- A painting robot hangs on the front of an upright steel plate that stands on a foot plate. This part braces the two from behind, one near each side.
- Datum: the corner where the upright's back meets the foot's top. The upright rises 710 mm from there; the foot runs back 266 mm. A fillet weld joins the two along this corner.
- The foot's M20 bolts stand 250 mm from the middle, with 37 mm washers. The plates' side edges lie at 310 mm (upright) and 350 mm (foot).
- Loads on the pair: 5 kN m tilting forward, when the arm hits its stop. A sideways stop adds up to 16 kN, up on one side and down on the other.
- Painted, in a spray booth. 600 a year.

This is a flat plate in its own plane of load, so it is plasma-cut from 20 mm S235, which welds readily to both neighbours. Its free edges are broken to hold paint.

It is 235 mm deep at the foot and 700 mm high. That leaves 31 mm of foot behind it and 10 mm of upright above it, room for the welds to run round the ends. The full depth continues to 500 mm. Above that the moment fades, and the edge slopes in to 15 mm at the top.

At the root, the cut inner corner leaves 225 mm of depth. Half of the tilting moment gives 2,500,000 / (20 × 225² / 6) = 15 MPa there. The sideways stop adds 16,000 / (20 × 225) = 3.6 MPa. Both are low, as a robot's mounting should be stiff. With its inner face 280 mm from the middle, the plate stands 11 mm clear of the bolt washers.

A square inner corner would ride on the fillet between upright and foot: with a leg of 8 mm, this would hold the plate 8 mm off the foot. So the corner is cut off by 10 mm each way, at 45°. This clears such a fillet, and the plate's own welds close the gap.

The model, in CadQuery:

```python
"""Gusset, drawn lying flat. The origin is the corner between upright and foot; x runs back along the foot, y up the upright."""

import cadquery as cq

GUSSET = [(10, 0), (235, 0), (235, 500), (15, 700), (0, 700), (0, 10)]  # its inner corner is cut off, clear of the fillet between upright and foot
GUSSET_THICK = 20

result = cq.Workplane("XY").polyline(GUSSET).close().extrude(GUSSET_THICK)
```
